- A ring in a robot joint, between a crossed roller bearing's outer ring and the fixed toothed ring of a strain wave gear.
- Datum: the joint's axis and the bearing's outer face. The spacer fills z = 12 to 20 mm.
- It goes into a 70 mm bore.
- Six M3 screws on a 62 mm circle clamp the stack, with about 2.2 kN each.
- A thin steel cup turns inside, 51.4 mm across, and flexes slightly out of round.
- Sealed and greased inside.
- Number needed: 400 a year.

Thickness is given by the stack: 8 mm. What remains is the bore, which must clear the flexing cup and still leave metal round the screws. At 54 mm it stands 1.3 mm off the cup, and the 3.4 mm screw holes keep 2.3 mm inside and 2.2 mm outside.

The outside is 69.8 mm, 0.1 mm under the bore all round. The ring drops in freely, and the bearing and gear are left to centre themselves.

Six screws press with 13 kN on about 1,480 mm², or 9 MPa, so aluminium is enough. It is turned from tube, which wastes little, drilled in a jig and anodised. A 0.5 mm chamfer on the inner end leads it in.

The model, in CadQuery:

```python
"""Joint spacer."""

import math
import cadquery as cq


def ring(diameter, count, start=0):
    turns = [math.radians(start + 360 * k / count) for k in range(count)]
    return [(diameter / 2 * math.cos(t), diameter / 2 * math.sin(t)) for t in turns]


CLEAR = {3: 3.4, 4: 4.5, 5: 5.5, 6: 6.6, 8: 9, 12: 13.5}
LEAD_IN = 0.5
JOINT_BORE = 70
CROSS_ROLLER_H = 12
SPLINE_LOW = 20
STACK_SCREWS = ring(62, 6, 30)

r = JOINT_BORE / 2 - 0.1
result = (
    cq.Workplane("XY", origin=(0, 0, CROSS_ROLLER_H))
    .circle(r)
    .extrude(SPLINE_LOW - CROSS_ROLLER_H)
    .faces(">Z")
    .chamfer(LEAD_IN)
    .cut(
        cq.Workplane("XY", origin=(0, 0, CROSS_ROLLER_H))
        .circle(27)
        .extrude(SPLINE_LOW - CROSS_ROLLER_H)
    )
    .cut(
        cq.Workplane("XY", origin=(0, 0, CROSS_ROLLER_H))
        .pushPoints(STACK_SCREWS)
        .circle(CLEAR[3] / 2)
        .extrude(SPLINE_LOW - CROSS_ROLLER_H)
    )
)
```
